Under the pivot nut of pruning shears, this piece gives a wave washer (8.2 mm bore, 13 mm outside, pressed with about 35 N) a flat seat, and keeps the friction of the turning blade from reaching the nut. The bolt offers a square 5.6 mm across flats with its corners cut to 7.4 mm round; the square ends 0.97 mm past the seat, the M5 thread is complete only from 1.77 mm past it, and the nut, 8 mm across flats, must tighten on full thread with a little travel left for wear. The joint gets wet, and 400,000 are needed a year.

Nothing here needs hard steel, so the washer is blanked from DC01 strip, tumbled and zinc plated against the wet.

The square hole is 5.75 mm across, 0.15 mm over the bolt's square, so it drops on by hand but can't turn. Its corners have 0.6 mm radii, which are kind to the punch, and measure 7.6 mm across, so they clear the bolt's 7.4 mm. They also stay inside the wave washer's 8.2 mm bore, so the wave rests on solid metal all round.

The thickness follows from the thread. At 2 mm the nut starts 0.23 mm beyond the run-out, which is the travel left for wear. At 1.5 mm it could jam on the run-out before it reached the washer.

An outside diameter of 14 mm supports the whole wave with 0.5 mm to spare.

The part in OpenSCAD (millimetres):

```openscad
// Washer.

$fn = 96;

KEY = 5.6;
KEY_PLAY = 0.15;
KEY_R = 0.6;
WASHER_D = 14;
WASHER_T = 2;

eps = 0.01;

module key_hole() {
    translate([0, 0, -eps])
        linear_extrude(WASHER_T + 2 * eps)
            offset(r = KEY_R)
                square(KEY + KEY_PLAY - 2 * KEY_R, center = true);
}

module washer() {
    difference() {
        cylinder(d = WASHER_D, h = WASHER_T);
        key_hole();
    }
}

washer();
```
